- Closes the front of a 20 mm air cylinder, guides its piston rod and holds an end stop.
- Datum: the face that bears on a 21 x 1 snap ring, 2.9 behind the body's front face. Inward is positive.
- Body: 21 bore to 1.0, then a 30° cone down to 20. Air enters from 7.6 to 9.6.
- Rod: 10 mm f8, chromed, 500 mm/s. Side load is taken elsewhere.
- Seals: U-cup 10 x 14 x 2.8; O-ring 17.5 x 1.5.
- End stop: foot 15 across and 1.5 deep, with a 15.8 bead in the deepest 0.9. Its 2.6 high pad must present its face at 9.6.
- The ring's lugs reach in to 13.7 diameter. Nothing may pass the body's front face.
- 10 bar; 2 kN blows. 3,000 a year.

The pad's face at 9.6 less its 2.6 height puts the cover's inner face at 7, clear of the air inlet. A 20.9 flange, 1 thick, stops on the cone.

I turn it from 6061-T6 and hard anodise it, so the chromed rod can run directly in the cover without a bush. The bore is cut at 10.05, and the film closes it by 0.025. Pilot, bore and both seal grooves come from one chucking, which keeps them concentric.

Seven millimetres holds the seal but little bearing. A 12 mm boss therefore reaches 2.4 forward through the snap ring, clear of its lugs and 0.5 below the body's face. That gives 3.7 mm of bearing ahead of the seal. The O-ring groove is 17.6, which squeezes the 1.5 cord to 1.2. There is no separate wiper, a weakness in dust.

The part in FreeCAD (millimetres):

```python
"""Rod cover. Hard-anodised gland: guides the piston rod and carries its seal"""

import FreeCAD as App
import Part
from FreeCAD import Vector

BORE = 20
ROD_D = 10  # the piston rod: chromed and polished f8 bar as sold
MOUTH_D = 21
PILOT_D, FLANGE_D, FLANGE_T = BORE - 0.1, MOUTH_D - 0.1, 1
ORING_GROOVE_D, ORING_GROOVE_W = 17.6, 2
SMALL_CHAMFER = 0.3
ROD_COVER_L, ROD_ORING_AT = 7, 3.5
GLAND_D = ROD_D + 0.05  # the hard anodic film closes it by 0.025
BOSS_D, BOSS_L = 12, 2.4  # lengthens the rod's bearing through the snap ring
ROD_SEAL_D = 14
ROD_SEAL_GROOVE_W = 3
ROD_SEAL_AT = 1.3
POCKET_D, POCKET_DEPTH = 15, 1.5  # takes the bumper's foot
BEAD_D, BEAD_H = 15.8, 0.9  # snaps into the cover's undercut


def half_section(points):
    """A closed outline of (diameter, z) beside the Z axis, to be revolved."""
    corners = [Vector(d / 2, 0, z) for d, z in points]
    return Part.Face(Part.makePolygon(corners + corners[:1]))


def cover_outline(length, oring_at):
    """Flange, pilot, O-ring groove and bumper pocket of a cover, from its outer face at z = 0 inward."""
    c, floor = SMALL_CHAMFER, length - POCKET_DEPTH
    near, far = oring_at - ORING_GROOVE_W / 2, oring_at + ORING_GROOVE_W / 2
    return [(FLANGE_D - 2 * c, 0), (FLANGE_D, c), (FLANGE_D, FLANGE_T), (PILOT_D, FLANGE_T),
            (PILOT_D, near), (ORING_GROOVE_D, near), (ORING_GROOVE_D, far), (PILOT_D, far),
            (PILOT_D, length - c), (PILOT_D - 2 * c, length),
            (POCKET_D + 2 * c, length), (POCKET_D, length - c), (POCKET_D, floor + BEAD_H), (BEAD_D, floor + BEAD_H), (BEAD_D, floor)]


outline, c = cover_outline(ROD_COVER_L, ROD_ORING_AT), SMALL_CHAMFER
floor, seal_end = outline[-1][1], ROD_SEAL_AT + ROD_SEAL_GROOVE_W
gland = [(GLAND_D + 2 * c, floor), (GLAND_D, floor - c), (GLAND_D, seal_end), (ROD_SEAL_D, seal_end), (ROD_SEAL_D, ROD_SEAL_AT),
         (GLAND_D, ROD_SEAL_AT), (GLAND_D, -BOSS_L), (BOSS_D - 2 * c, -BOSS_L), (BOSS_D, c - BOSS_L), (BOSS_D, 0)]
cover = half_section(outline + gland).revolve(Vector(0, 0, 0), Vector(0, 0, 1), 360)

result = cover
Part.show(result)
```
